- Joins a prosthetic hand's frame and thumb base to a bought wrist coupling.
- Datum: wrist face and axis; positions are (x, z) in mm, x toward the little finger, z out of the palm.
- Coupling, on the datum face: 50 mm mating diameter, 10.96 mm spigot 3 mm long, wires through the middle. Its three M2.5 screws, at radius 10 and 30°, 150° and 270°, reach 5 mm past the face. Its flange covers the face to 47 mm.
- Frame, seated 5.5 mm above the datum: M3 threads at (-14, -9.2), (14, -9.2), (14, 7), (-14, -1); 2 mm dowel holes at (14, -1), (-18, -5.1).
- Thumb base, same plane: M3 threads at (-7.5, 11.8), (4.4, 11.2).
- Hand covers begin 3.5 mm up, with a 44.2 mm opening.
- Loads: 152 N pull; 5.6 N m bending.
- 400 a year.

Everything on this plate is round or drilled square to one face, so it is turned from 6061-T6 bar and then drilled from the wrist side.

The rim is 50 mm across and 2 mm thick, matching the coupling. Above it the plate steps down to 43 mm, which passes inside the covers' 44.2 mm opening. The 11 mm bore centres the spigot and lets the wires through.

The coupling's flange lies over the frame and thumb screws, so their six 3.2 mm holes are countersunk to 6.9 mm. Each sink is 1.85 mm deep and leaves 3.65 mm of metal under the head.

The three M2.5 holes are tapped right through. The screws engage 5 mm, twice their diameter, which suits aluminium threads under the bending load.

Two holes reamed to 1.98 mm hold the dowels tight, so the frame returns to the same place after service. The plate is anodised black, with the fits masked.

The model, in CadQuery:

```python
"""Wrist plate."""

import cadquery as cq

TIGHT_D = 1.98
POST_SCREWS = [(-7.5, 11.8), (4.4, 11.2)]
WRIST_D, WRIST_RIM, STEP_D, WRIST_THICK, WRIST_BORE = 50, 2, 43, 5.5, 11
FOOT_SCREWS = [(-14, -9.2), (14, -9.2), (14, 7), (-14, -1)]
FOOT_DOWELS = [(14, -1), (-18, -5.1)]
COUPLING_CIRCLE = 10

WRIST_PROFILE = [
    (WRIST_BORE / 2, 0),
    (WRIST_D / 2 - 0.3, 0),
    (WRIST_D / 2, 0.3),
    (WRIST_D / 2, WRIST_RIM),
    (STEP_D / 2, WRIST_RIM),
    (STEP_D / 2, WRIST_THICK - 0.3),
    (STEP_D / 2 - 0.3, WRIST_THICK),
    (WRIST_BORE / 2, WRIST_THICK),
]

plate = (
    cq.Workplane("XY")
    .polyline(WRIST_PROFILE)
    .close()
    .revolve(360, (0, 0, 0), (0, 1, 0))
    .copyWorkplane(cq.Workplane("XZ"))
    .pushPoints(FOOT_SCREWS + POST_SCREWS)
    .cskHole(3.2, 6.9, 90)
    .copyWorkplane(cq.Workplane("XZ"))
    .polarArray(COUPLING_CIRCLE, 30, 360, 3)
    .hole(2.5)
    .copyWorkplane(cq.Workplane("XZ"))
    .pushPoints(FOOT_DOWELS)
    .hole(TIGHT_D)
)

result = plate
```
